The oil tank of a bench vacuum pump is filled from above, and its opening needs a closure that a fitter removes with a hand tool at each yearly oil change. With the cast-aluminium tank's top as datum, the opening has a round recess 36.5 mm wide and 3 mm deep, then 10 mm of G3/4 thread; a flat FKM ring, 26.5 × 36 × 2 mm, lies on the recess floor and should be squeezed by about 0.3 mm. Inside are oil mist and at most 0.5 bar over atmosphere, above there are 28 mm to the machine over the pump, and production is 3,000 a year.

Pressure hardly loads this plug: 0.05 N/mm² on the 26.5 mm circle inside the ring makes 28 N. Sealing and handling shape it.

The head is 33.5 mm across, so it covers 3.5 mm of the ring's width and keeps 1.5 mm clear of the recess wall. It is 2.5 mm thick and stands only 1.2 mm above the tank. An outside spanner would find no grip there, so the plug has an 8 mm hexagon socket, 6 mm deep. A standard key's short arm is 36 mm, so the pump is first slid out from under the machine. A round pilot hole runs deeper and gives the socket's chips somewhere to go.

Below the head the plug is 12 mm long, so that about 8 mm of the tank's thread is engaged. A 23.6 mm neck, narrower than the thread's core, gives the threading tool its run-out. The socket's pilot ends 5.5 mm before the lower face, so the plug stays closed.

All outer forms are round, so it is turned from bar. Free-cutting steel breaks into short chips, and paint protects the outside.

CAD program (build123d, mm):

```python
"""Fill plug. z = 0 is the head's underside, 1.3 mm below the tank's top once the ring is squeezed; z points up."""

from build123d import *

G34 = 26.441
RELIEF = 3
PLUG_D = 33.5
PLUG_T = 2.5
PLUG_L = 12
PLUG_KEY = 8
PLUG_KEY_H = 6
PLUG_EDGE, PLUG_NECK, PLUG_PILOT = 0.8, 23.6, (8.2, 7.5)


def turned(*outline):
    """A solid about z from its half section (r, z)."""
    with BuildPart() as part:
        with BuildSketch(Plane.XZ):
            Polygon(*outline, align=None)
        revolve(axis=Axis.Z)
    return part.part


def hexagon(flats, low, high):
    with BuildPart() as part:
        with BuildSketch(Plane.XY.offset(low)):
            RegularPolygon(flats / 2, 6, major_radius=False)
        extrude(amount=high - low)
    return part.part


def drilled(d, depth, point=0.18):
    """A hole down from z = 0, with the drill's point."""
    return turned((0, 0), (d / 2, 0), (d / 2, -depth), (0, -depth - point * d))


r = G34 / 2
with BuildPart() as plug:
    add(turned((0, -PLUG_L), (r - 1.5, -PLUG_L), (r, 1.5 - PLUG_L), (r, -RELIEF), (PLUG_NECK / 2, -RELIEF), (PLUG_NECK / 2, 0),
               (PLUG_D / 2, 0), (PLUG_D / 2, PLUG_T), (0, PLUG_T)))
    chamfer(plug.edges().filter_by(GeomType.CIRCLE).sort_by(Axis.Z)[-1], PLUG_EDGE)
    with Locations((0, 0, PLUG_T)):
        add(drilled(*PLUG_PILOT), mode=Mode.SUBTRACT)
        add(hexagon(PLUG_KEY, -PLUG_KEY_H, 0), mode=Mode.SUBTRACT)

result = plug.part
```
